Temperature sensors in an oven lie loose on its heating plates. A sensor that lifts off reads low, so something must keep each one pressed down through years of heating and cooling.

Datum: axis of a stud, on the heater's outer face (mm).

- Sensor sheath: a round tube of 6.35 diameter, lying on the heater. Its axis runs parallel to the surface, 15.5 from the stud.
- One M5 stud with a flange nut. The stud stands in a 13.5 hole in the heater.
- The sheath must slide out lengthwise once the nut is loosened.
- Sheath and heater differ in growth; the pressure must not depend on a tight nut setting.
- Up to 300 °C, dry, under lagging.
- Quantity: 900 a year, three for each oven.

A rigid saddle would either clamp hard or rattle, so this is a leaf spring. It is cut from 0.61 mm strip of 301, which is springy as rolled, and folded twice.

A flat foot takes the nut. From there the strip climbs at 45° to a ridge and comes down again on the far side of the tube. The ridge's inside radius is 3.2 mm, the tube's own, so the tube finds its place by itself. As bent, the ridge is 0.2 mm too low for the tube. Tightening the nut therefore lifts it by that much, and the spring sets the pressure. The free edge ends 1 mm above the heater and can't prop the clip up.

The clip is 50 mm long. That holds the tube straight, and it carries the 16 mm wide foot well beyond the 13.5 mm hole on both sides. How much force remains after long service at 300 °C has to be tested.

The part in FreeCAD (millimetres):

```python
"""Bulb clip. Its ridge springs a sensor's sheath onto a heater."""

import math
import FreeCAD as App
import Part
from FreeCAD import Vector

CLEAR = {3: 3.2, 4: 4.5, 5: 5.5, 6: 6.6, 8: 9}  # holes for screws
WELL_D = 6.35
CLIP_L = 50
CLIP_FOOT = 8
CLIP_T = 0.61
CLIP_PRESS = 0.2
CLIP_H = WELL_D / 2 * (1 + math.sqrt(2)) - CLIP_PRESS
Z = Vector(0, 0, 1)


def outline(corners):
    """A face in the XZ plane through corners (u, v, radius); radius 0 leaves a corner sharp."""
    points = [Vector(u, 0, v) for u, v, radius in corners]
    bends = []
    for i, (u, v, radius) in enumerate(corners):
        p = points[i]
        if not radius:
            bends.append((p, p, p))
            continue
        a = (points[i - 1] - p).normalize()
        b = (points[(i + 1) % len(points)] - p).normalize()
        half = a.getAngle(b) / 2
        reach = radius / math.tan(half)
        middle = p + (a + b).normalize() * (radius / math.sin(half) - radius)
        bends.append((p + a * reach, middle, p + b * reach))
    edges = []
    for (start, middle, end), following in zip(bends, bends[1:] + bends[:1]):
        if start != end:
            edges.append(Part.Arc(start, middle, end).toShape())
        edges.append(Part.LineSegment(end, following[0]).toShape())
    return Part.Face(Part.Wire(edges))


def folded(line, t, r=None):
    """The section of a folded sheet that lies to the left of line; the inside radius is t unless given."""
    r = r or t
    points = [Vector(u, v, 0) for u, v in line]
    lefts = [Z.cross(b - a).normalize() for a, b in zip(points, points[1:])]
    near, far = [], []
    for p, a, b in zip(points, lefts[:1] + lefts, lefts + lefts[-1:]):
        q, turn = p + (a + b) * (t / (1 + a.dot(b))), a.cross(b).z
        radii = (0, 0) if abs(turn) < 1e-9 else (r + t, r) if turn > 0 else (r, r + t)
        near.append((p.x, p.y, radii[0]))
        far.append((q.x, q.y, radii[1]))
    return outline(near + far[::-1])


line = [(-CLIP_FOOT, 0), (CLIP_FOOT, 0), (CLIP_FOOT + CLIP_H, CLIP_H), (CLIP_FOOT + 2 * CLIP_H - 1, 1)]
section = folded(line, CLIP_T, r=WELL_D / 2)
clip = section.translated(Vector(0, -CLIP_L / 2, 0)).extrude(Vector(0, CLIP_L, 0))
clip = clip.cut(Part.makeCylinder(CLEAR[5] / 2, CLIP_T + 2, Vector(0, 0, -1)))

result = clip
Part.show(result)
```
